Background: the drive-end shield of a 25 kg servo motor. It carries the whole motor on a machine bracket. Stations run rearward from the mounting face.

Requirements:
- Bracket: pilot 130 j6, 4 high; four 14 mm holes on a 215 circle and four M10 threads on a 165 circle, all on the diagonals. Nothing else may stand proud of the face.
- Ball bearing 35 × 72 × 17, front at 13 mm, radial load 1.9 kN. Its clamp ring has four M5 screws at radius 49, on the vertical and horizontal axes. A 1.5 mm circlip lies just ahead of the bearing.
- Shaft seal 52 outside, 7 wide, front at 2.5 mm.
- Motor body from 18 mm: bore 165, O-ring at its mouth, M8 threads at (±57.5, ±77.5).
- Torque 35 Nm, up to 110 C, coolant mist.
- Room 215 mm square. Yearly need: 3,000.

Two bolt patterns, a bearing seat and a spigot in one piece, 3,000 times a year, call for a pressure die casting in A380, turned from both sides so that pilot, seats and spigot share an axis.

The plate is 192 mm square and 18 thick. Solid, its rim would be far thicker than the rest and would cast porous, so pockets 10.5 mm deep from the front and cores from behind thin it. Inside the pilot a 4 mm web carries the bearing hub, with eight ribs running out to the rim.

The hub ends at 29.8 mm, so the bearing stands 0.2 proud and the clamp ring bears on it first. M8 heads sit in seats 11 mm deep, 3 mm below the mounting face. Four more such holes stay empty.

The M5 holes are drilled through to the front, so their screws need thread sealant.

The model, in CadQuery:

```python
"""Front flange."""

import math
import cadquery as cq

STOCK = 0.5                       # left on cast faces that are machined
DRAFT, CORE_DRAFT = 1.5, 3
LEAD_IN = 0.5
PLAY = 0.1                        # off the diameter of a spigot
TAP_DRILL = {2.5: 2.05, 3: 2.5, 4: 3.3, 5: 4.2, 8: 6.8, 10: 8.5}
FLANGE_W, FLANGE_T, FLANGE_CORNER, FLANGE_BLEND = 192, 18, 20, 8
PILOT_R, PILOT_H, PILOT_INNER_R = 65, 4, 61
MOUNT_R, MOUNT_D = 107.5, 14
FACE_TAP_R, FACE_SINK_D, FACE_TAP = 82.5, 11, (10, 13, 15.5)      # a tapped hole: thread, its depth, drilled depth
DISH_R, DISH_Z, CONE_R, SEAL_BOSS_R, SEAL_BOSS_Z = 56, 5, 38.5, 30, 2
POCKET_RADII, POCKET_Z, RIB_W, RIB_PAD_R, RIB_PAD_D = (66.3, 84), 10.5, 6, 73.5, 9
POCKET_END, POCKET_BLEND = ((45, 51), (50, 66.5)), 1
CORNER_POCKET, CORNER_POCKET_R = ((66, 77.5), (66, 89), (26, 89), (52, 74.5)), 8.4
EJECTOR_R, EJECTOR_D = 43.5, 7
TIE_X, TIE_Y, TIE_HOLE_D, TIE_SEAT_D, TIE_SEAT_Z = 57.5, 77.5, 9, 14, 11
RETAINER_SCREW_R, RETAINER_TAP = 49, (5, 13)
FLANGE_WEB_Z, FLANGE_BACK_Z, FRONT_HUB_R = 9, 13.5, 42
SPIGOT_H, SPIGOT_INNER_R = 5.5, 79.3
CORNER_CORES, CORE_PIN_D, CORE_FLOOR_Z = ((89, 71), (71, 89), (65, 65)), 5.5, 5.5
SHORT_CORES = ((68, 54), (79, 39))
FRONT_BEARING, FRONT_BEARING_AT = (35, 72, 17), 13    # 6207
SEAL, SEAL_AT, SEAL_STOP_R = (35, 52, 7), 2.5, 24     # DIN 3760
RETAINER_AT = FRONT_BEARING_AT + FRONT_BEARING[2]
NIP = 0.2                         # a clamped ring stands this far proud of its seat
HOUSING_HALF = 95
PANEL_HALF = 35
BORE_R = 82.5
CLIP_T = 1.5


def polar(radius, angle):
    return radius * math.cos(math.radians(angle)), radius * math.sin(math.radians(angle))


def circle_of(radius, count, start=0):
    return [polar(radius, start + 360 * k / count) for k in range(count)]


def corners(x, y):
    return [(x, y), (-x, y), (-x, -y), (x, -y)]


TIES, SPARE_TIES = corners(TIE_X, TIE_Y), corners(TIE_Y, TIE_X)
MOUNTS, FACE_TAPS = circle_of(MOUNT_R, 4, 45), circle_of(FACE_TAP_R, 4, 45)
RETAINER_SCREWS = circle_of(RETAINER_SCREW_R, 4)
SPIGOT_R = BORE_R - PLAY / 2
FLANGE_SPIGOT = [(SPIGOT_R - 1, FLANGE_T + SPIGOT_H), (SPIGOT_R, FLANGE_T + SPIGOT_H - 1), (SPIGOT_R, FLANGE_T)]
FLANGE_PILOT = [(PILOT_R - LEAD_IN, -PILOT_H), (PILOT_R, LEAD_IN - PILOT_H), (PILOT_R, 0)]
FRONT_SEAT_R, FRONT_HUB_Z = FRONT_BEARING[1] / 2, RETAINER_AT - NIP
FLANGE_BEARING_BORE = [(FRONT_SEAT_R + LEAD_IN, FRONT_HUB_Z), (FRONT_SEAT_R, FRONT_HUB_Z - LEAD_IN), (FRONT_SEAT_R, FRONT_BEARING_AT),
                       (FRONT_SEAT_R - 3.5, FRONT_BEARING_AT), (FRONT_SEAT_R - 3.5, FRONT_BEARING_AT - CLIP_T),
                       (SEAL_STOP_R, FRONT_BEARING_AT - CLIP_T), (SEAL_STOP_R, 0)]
FLANGE_SEAL_BORE = [(SEAL[1] / 2 + LEAD_IN, SEAL_BOSS_Z), (SEAL[1] / 2, SEAL_BOSS_Z + LEAD_IN), (SEAL[1] / 2, SEAL_AT + SEAL[2]), (SEAL_STOP_R, SEAL_AT + SEAL[2])]


def turned(points):
    """A half section revolved about Z."""
    return cq.Workplane("XZ").polyline(points).close().revolve(360, (0, 0, 0), (0, 1, 0))


def outside(contour, radius=140):
    """What a turning tool clears: all outside the contour, and beyond the end at which it starts."""
    (r0, z0), z1 = contour[0], contour[-1][1]
    beyond = z0 + math.copysign(6, z0 - z1)
    return turned([(r0, beyond), *contour, (radius, z1), (radius, beyond)])


def inside(contour):
    """What a boring bar clears: all inside the contour, and beyond the end at which it starts."""
    (r0, z0), z1 = contour[0], contour[-1][1]
    beyond = z0 + math.copysign(1, z0 - z1)
    return turned([(r0, beyond), *contour, (0, z1), (0, beyond)])


def band(r0, r1, z0, z1):
    return turned([(r0, z0), (r1, z0), (r1, z1), (r0, z1)])


def rounded(points):
    """A closed outline through (x, y, corner radius) points."""
    face = cq.Face.makeFromWires(cq.Wire.makePolygon([cq.Vector(x, y, 0) for x, y, _ in points], close=True))
    for radius in {r for *_, r in points if r}:
        spots = [cq.Vector(x, y, 0) for x, y, r in points if r == radius]
        face = face.fillet2D(radius, [v for v in face.Vertices() if any((v.Center() - p).Length < 1e-6 for p in spots)])
    return cq.Sketch().face(face.outerWire())


def cone(r0, r1, z0, height):
    return cq.Solid.makeCone(r0, r1, height, cq.Vector(0, 0, z0))


def placed(solid, points):
    """Copies of a solid at points."""
    return cq.Workplane("XY").pushPoints(points).eachpoint(lambda loc: solid.moved(loc))


def tapped(size, depth, drilled):
    """A tapped hole that runs down from the origin."""
    core = TAP_DRILL[size] / 2
    return turned([(0, 0), (size / 2, 0), (size / 2, -depth), (core, -depth), (core, -drilled), (0, -drilled)])


def level(z):
    return cq.Workplane("XY", origin=(0, 0, z))


def posts(radius, reach, width, angles):
    """Outlines of screw bosses at a radius, each run out to a wall at reach."""
    plan = cq.Sketch()
    for angle in angles:
        plan = plan.push([polar((radius + reach) / 2, angle)]).slot(abs(reach - radius), width, angle)
    return plan.reset()


def flange_pockets():
    """The two curved and two corner pockets along the upper side of the flange's face."""
    (x0, y0), (x1, y1) = POCKET_END
    curved = (
        cq.Sketch()
        .circle(POCKET_RADII[1])
        .circle(POCKET_RADII[0], mode="s")
        .polygon([(RIB_W / 2, 0), (2 * x0 - x1, 2 * y0 - y1), (2 * x1 - x0, 2 * y1 - y0), (RIB_W / 2, 100), (RIB_W / 2, 0)], mode="i")
        .vertices()
        .fillet(2)
        .reset()
    )
    corner = (
        rounded([(x, y, r) for (x, y), r in zip(CORNER_POCKET, (0, 3, 2.5, 0))])
        .push([(TIE_X, TIE_Y)])
        .circle(CORNER_POCKET_R)
        .reset()
        .clean()
    )
    pair = (
        level(-STOCK)
        .placeSketch(curved, corner)
        .extrude(POCKET_Z + STOCK, taper=CORE_DRAFT)
        .edges(">Z")
        .fillet(POCKET_BLEND)
    )
    return pair.union(pair.mirror("YZ"))


def cast_front_flange():
    half, back = FLANGE_W / 2, FLANGE_T + STOCK
    top, floor = FLANGE_T + SPIGOT_H + STOCK, FRONT_BEARING_AT + STOCK
    outline = [(x, y, FLANGE_BLEND) for x, y in sorted(corners(half, half - FLANGE_CORNER) + corners(half - FLANGE_CORNER, half), key=lambda p: math.atan2(p[1], p[0]))]
    flange = level(-STOCK).placeSketch(rounded(outline)).extrude(back + STOCK, taper=DRAFT)
    flange = flange.union(turned([(0, -PILOT_H - STOCK), (PILOT_R + STOCK, -PILOT_H - STOCK), (PILOT_R + STOCK + 0.2, 0), (0, 0)]))
    flange = flange.union(turned([(0, 16), (BORE_R + STOCK + 0.3, 16), (BORE_R + STOCK, top), (0, top)]))

    # the dish inside the pilot, and the hollow back
    dish = rounded([(0, -6, 0), (PILOT_INNER_R + 0.2, -6, 0), (PILOT_INNER_R - 0.3, -1, 0), (DISH_R, DISH_Z, 0), (CONE_R, DISH_Z, 0), (SEAL_BOSS_R + 0.5, SEAL_BOSS_Z + 1.8, 0.8),
                    (SEAL_BOSS_R, SEAL_BOSS_Z, 1.2), (0, SEAL_BOSS_Z, 0)])
    flange = flange.cut(cq.Workplane("XZ").placeSketch(dish).revolve(360, (0, 0, 0), (0, 1, 0)))
    flange = flange.cut(turned([(0, FLANGE_WEB_Z), (PILOT_INNER_R + 2.3, FLANGE_WEB_Z), (PILOT_INNER_R + 3, FLANGE_BACK_Z), (SPIGOT_INNER_R - 1.5, FLANGE_BACK_Z),
                                (SPIGOT_INNER_R - 0.5, FLANGE_BACK_Z + 1), (SPIGOT_INNER_R, top), (0, top)]))

    # bosses that close the M10 holes toward the inside
    flange = flange.union(placed(cone(5.1, 4.7, FLANGE_BACK_Z - 0.5, back - FLANGE_BACK_Z + 0.3), circle_of(FACE_TAP_R - 2.3, 4, 45)))

    # bearing hub, with the retainer's bosses and eight ribs
    hub_h = FRONT_HUB_Z + STOCK - 8
    flange = flange.union(turned([(0, 8), (FRONT_HUB_R + 0.7, 8), (FRONT_HUB_R, FRONT_HUB_Z + STOCK), (0, FRONT_HUB_Z + STOCK)]))
    flange = flange.union(level(8).placeSketch(posts(RETAINER_SCREW_R, FRONT_SEAT_R, 5, range(0, 360, 90))).extrude(hub_h, taper=DRAFT))
    flange = flange.union(placed(cone(5.2, 4.7, 8, hub_h), RETAINER_SCREWS))
    ribs = posts(FRONT_HUB_R - 2, PILOT_INNER_R + 3, 4, [a + b for a in (30, 60) for b in range(0, 360, 90)])
    flange = flange.union(level(8).placeSketch(ribs).extrude(FLANGE_BACK_Z - 8.5, taper=CORE_DRAFT))
    flange = flange.cut(turned([(0, 0), (SEAL_STOP_R - 0.9, 0), (SEAL_STOP_R - 0.3, floor - CLIP_T), (FRONT_SEAT_R - 4.2, floor - CLIP_T), (FRONT_SEAT_R - 4, floor), (FRONT_SEAT_R - 1.2, floor),
                                (FRONT_SEAT_R - STOCK + 0.2, RETAINER_AT + 1), (0, RETAINER_AT + 1)]))

    # Where the thick rim and corners are cored from behind
    side = (
        cq.Sketch()
        .push([((HOUSING_HALF - 2) / 2, 0)])
        .rect(HOUSING_HALF - 2, 2 * PANEL_HALF - 7)
        .reset()
        .circle(POCKET_RADII[1] + 2.5, mode="s")
        .vertices()
        .fillet(2)
        .reset()
    )
    core_h = CORE_FLOOR_Z - back
    pockets = flange_pockets()
    side_core = level(back).placeSketch(side).extrude(core_h, taper=CORE_DRAFT)
    for angle in range(0, 360, 90):
        flange = flange.cut(pockets.rotate((0, 0, 0), (0, 0, 1), angle))
        flange = flange.cut(side_core.rotate((0, 0, 0), (0, 0, 1), angle))
    pins = [p for x, y in CORNER_CORES for p in corners(x, y)]
    flange = flange.cut(level(back).pushPoints(pins).circle(CORE_PIN_D / 2).extrude(core_h, taper=CORE_DRAFT))
    slots = posts(PILOT_R - 1.5, FACE_TAP_R - 10, CORE_PIN_D, range(45, 360, 90))
    flange = flange.cut(level(back).placeSketch(slots).extrude(core_h, taper=CORE_DRAFT))
    short_pins = [p for x, y in SHORT_CORES for p in corners(x, y) + corners(y, x)]
    flange = flange.cut(placed(cone(1.6, 2, back - 6, 6), short_pins))

    # ejector pads on the thin ribs, ejector marks and two pads in the dish
    pad = cone(RIB_PAD_D / 2 - 0.5, RIB_PAD_D / 2 + 0.1, -STOCK, POCKET_Z + 1.5).rotate(cq.Vector(0, 0, 0), cq.Vector(0, 0, 1), 45)
    flange = flange.union(placed(pad, [(1.5, RIB_PAD_R), (1.5, -RIB_PAD_R), (RIB_PAD_R, 1.5), (-RIB_PAD_R, 1.5)]))
    flange = flange.cut(level(DISH_Z + 0.3).pushPoints(circle_of(EJECTOR_R, 4, 45)).circle(EJECTOR_D / 2).extrude(-2))
    flange = flange.union(level(DISH_Z - 0.7).placeSketch(posts(RETAINER_SCREW_R, DISH_R - 3, 13, (90, -30))).extrude(2))
    flange = flange.cut(placed(cone(MOUNT_D / 2 - 1.2, MOUNT_D / 2 - 0.4, -STOCK, back + STOCK), MOUNTS))
    return flange.cut(placed(cone(4.1, 3.5, -STOCK, FACE_TAP[2]), FACE_TAPS))


flange = cast_front_flange()
for contour in (FLANGE_SPIGOT, FLANGE_PILOT):
    flange = flange.cut(outside(contour))
for cleared in (band(60, 90, FLANGE_T + SPIGOT_H, 30), band(0, 58, FRONT_HUB_Z, 35), band(0, 70, -9, -PILOT_H), inside(FLANGE_BEARING_BORE), inside(FLANGE_SEAL_BORE)):
    flange = flange.cut(cleared)

flange = flange.cut(level(-10).pushPoints(MOUNTS).circle(MOUNT_D / 2).extrude(50))
flange = flange.cut(level(-10).pushPoints(TIES + SPARE_TIES).circle(TIE_HOLE_D / 2).extrude(50))
flange = flange.cut(level(0).pushPoints(TIES + SPARE_TIES).circle(TIE_SEAT_D / 2).extrude(TIE_SEAT_Z))

face_tap = tapped(*FACE_TAP).rotate((0, 0, 0), (1, 0, 0), 180)
flange = flange.cut(placed(face_tap.val(), FACE_TAPS))
flange = flange.cut(placed(cone(FACE_SINK_D / 2, 0, 0, FACE_SINK_D / 2), FACE_TAPS))

retainer_tap = tapped(*RETAINER_TAP, FRONT_HUB_Z).translate((0, 0, FRONT_HUB_Z))
flange = flange.cut(placed(retainer_tap.val(), RETAINER_SCREWS))

result = flange
```
